- Removable lid over the electronics bay of a crop-spraying drone; keeps out rain, spray and hose water in full sun.
- Datum: bay centre, at rim level; +y is the nose. The rim's outline has corners at (169, 31), (139, 61), (129, 121), (102, 136), (61, 160) and (48, 177) mm, mirrored in x and y.
- At the tail the seam drops 24 mm below the rim between y = −161 and −176.
- A soft gasket sits in a 1.8 mm groove centred 2.2 mm inside the outline and stands 0.4 mm proud.
- M3 nuts wait under a 1.5 mm plate, flush with the rim, at (±124, ±72) and (±42, ±150). Screws are M3 × 8 with 0.5 mm nylon washers.
- Electronics within 50 mm of the centre rise to 42 mm above the rim. The ends of 24 M4 bolts, 96 and 154 mm from the centre, rise to 8 mm.
- 2,000 a year.

Sun and spray point to ASA, which weathers well and moulds in one draw; paint goes over it.

The lower edge follows the seam, with an apron at the tail. At the rim the skirt is 3.2 mm thick, because the gasket groove ends 3.1 mm inside the outline and the edge must cover it. The roof is 2.6 mm measured upright; square to the ridges' steep outer flanks it thins to about 1.7 mm. It peaks 53 mm over the rim, which clears the electronics, and a spine with a ridge on each side stiffens it.

Eight screws pull the edge down all round. Each sits at the foot of a well moulded with the shell, so a short M3 × 8 reaches its nut from outside: the well's floor is 2.5 mm and the washer 0.5 mm, leaving 5 mm for plate and nut. The wells have a 6.3 mm bore that widens upward for the draw. Rain stands in them, inside the gasket's line, so the nylon washers must seal the screw holes too.

The part in build123d (millimetres):

```python
"""Canopy. The rim lies at z = 27, so heights here are 27 more than the brief's."""

import math
from functools import cache
from build123d import *

Z = Vector(0, 0, 1)
CUT, KEEP = Mode.SUBTRACT, Mode.INTERSECT
DRAFT = 0.6
M3_CLEAR = 3.4
RIM_Z = 27
APRON_Z = 3
CREASE_Z = 55
ARM_FACE = 169
NOSE_Y = 177
CANOPY_WALL = 2.6
WELL_FLOOR = 2.5
CANOPY_SCREWS = [(sx * x, sy * y) for x, y in ((124, 72), (42, 150)) for sx in (1, -1) for sy in (1, -1)]
ROOF_X = (0, 25, 50, 72, 84, 94, 105, 125, 150, 180)
ROOF = {-185: (43, 42, 41, 38.5, 37, 35.5, 33.5, 29, 22, 13),
        -123: (64, 63, 61, 58, 55.5, 52.5, 49, 42, 34, 24),
        -62: (76, 75, 72.5, 72, 68.5, 62, 56, 50, 42, 32),
        0: (80, 78.5, 76, 77, 74, 65, 57, 52, 45, 36),
        62: (76, 74.5, 72, 74, 69, 58, 53, 49, 42, 32),
        123: (62, 61, 59, 60, 54, 47, 45, 41, 33, 23),
        185: (38, 37, 36, 35, 34, 32.5, 31, 27, 20, 11)}


def around(r, t, angle):
    """The point (r, t) turned about the centre by that angle."""
    return tuple(Vector(r, t).rotate(Axis.Z, angle))[:2]


def both_sides(half):
    return [*half, *((-x, y) for x, y in reversed(half))]


def four_ways(quarter):
    return both_sides([*((x, -y) for x, y in reversed(quarter)), *quarter])


RIM_PLAN = four_ways([(ARM_FACE, 31), (139, 61), around(ARM_FACE, -51, 60), around(ARM_FACE, -20, 60), around(ARM_FACE, 27, 60), (48, NOSE_Y)])
CREASE_PLAN = four_ways([(161, 27), (134, 58), (120, 107), (93, 130), (58, 153), (44, 172)])


def level(z):
    return Plane.XY.offset(z)


def inset(points, by):
    """An anticlockwise outline with each side moved inward."""
    corners, moved = [Vector(p) for p in points], []
    for a, b, c in zip([corners[-1], *corners], corners, [*corners[1:], corners[0]]):
        m, n = Z.cross(b - a).normalized(), Z.cross(c - b).normalized()
        moved.append(tuple(b + (m + n) * (by / (1 + m.dot(n))))[:2])
    return moved


def outline(points, plane=Plane.XY, radius=0):
    with BuildSketch(plane) as sketch:
        Polygon(*points, align=None)
        if radius:
            fillet(sketch.vertices(), radius)
    return sketch.sketch


def boss(at, way, d, length, draft=DRAFT, mode=Mode.ADD):
    """A round boss, or one at each of a list of points, of diameter d at its foot; it narrows by the draft."""
    tip = d / 2 - length * math.tan(math.radians(draft))
    planes = [Plane(p, z_dir=way) for p in (at if isinstance(at, list) else [at])]
    add([Solid.make_cone(d / 2, tip, length, p) if draft else Solid.make_cylinder(d / 2, length, p) for p in planes], mode=mode)


def hole(at, way, d, depth, draft=0):
    boss(at, way, d, depth, draft, CUT)


@cache
def over_seam(sunk=0):
    """All that lies above the seam between body and canopy, which dips at the tail."""
    seam = [(-260, APRON_Z), (-176, APRON_Z), (-161, RIM_Z), (260, RIM_Z)]
    with BuildPart() as room:
        extrude(outline([*((y + 0.55 * sunk, z - sunk) for y, z in seam), (260, 160), (-260, 160)], Plane.YZ), 260, both=True)
    return room.part


@cache
def hood(depth=0):
    """The canopy's form: a faceted skirt under a roof with a spine and two ridges."""
    with BuildPart() as roof:
        for y, heights in ROOF.items():
            with BuildSketch(Plane.XZ.offset(-y)):
                with BuildLine():
                    half = [(x, z - CANOPY_WALL * depth) for x, z in zip(ROOF_X, heights)]
                    points = [Vector(p) for p in (*((-x, z) for x, z in half[:0:-1]), *half)]
                    add(Edge.make_spline(points, parameters=[p.X for p in points]))
                    Polyline(points[0], (-ROOF_X[-1], -5), (ROOF_X[-1], -5), points[-1])
                make_face()
        loft()
    with BuildPart() as form:
        loft([outline(inset(plan, by), level(z)) for plan, by, z in (
            (RIM_PLAN, 3.2 * depth - 0.3, 0), (RIM_PLAN, 3.2 * depth, RIM_Z), (CREASE_PLAN, CANOPY_WALL * depth, CREASE_Z), (CREASE_PLAN, CANOPY_WALL * depth + 1, 90))], ruled=True)
        add(roof.part, mode=KEEP)
        if not depth:
            fillet(form.faces().sort_by(SortBy.AREA)[-1].edges(), 3)
    return form.part


@cache
def make_canopy():
    skin, room, half_way, above = hood(), hood(1), hood(0.5), over_seam()
    with BuildPart() as wells:
        for x, y in CANOPY_SCREWS:
            boss((x, y, RIM_Z), Z, 9.6, 40, -DRAFT)
        add(half_way, mode=KEEP)
    with BuildPart() as canopy:
        add(skin)
        add(room, mode=CUT)
        add(above, mode=KEEP)
        add(wells.part)
        for x, y in CANOPY_SCREWS:
            hole((x, y, RIM_Z + WELL_FLOOR), Z, 6.3, 40, -DRAFT)
            hole((x, y, RIM_Z), Z, M3_CLEAR, WELL_FLOOR)
    return canopy.part


result = make_canopy()
```
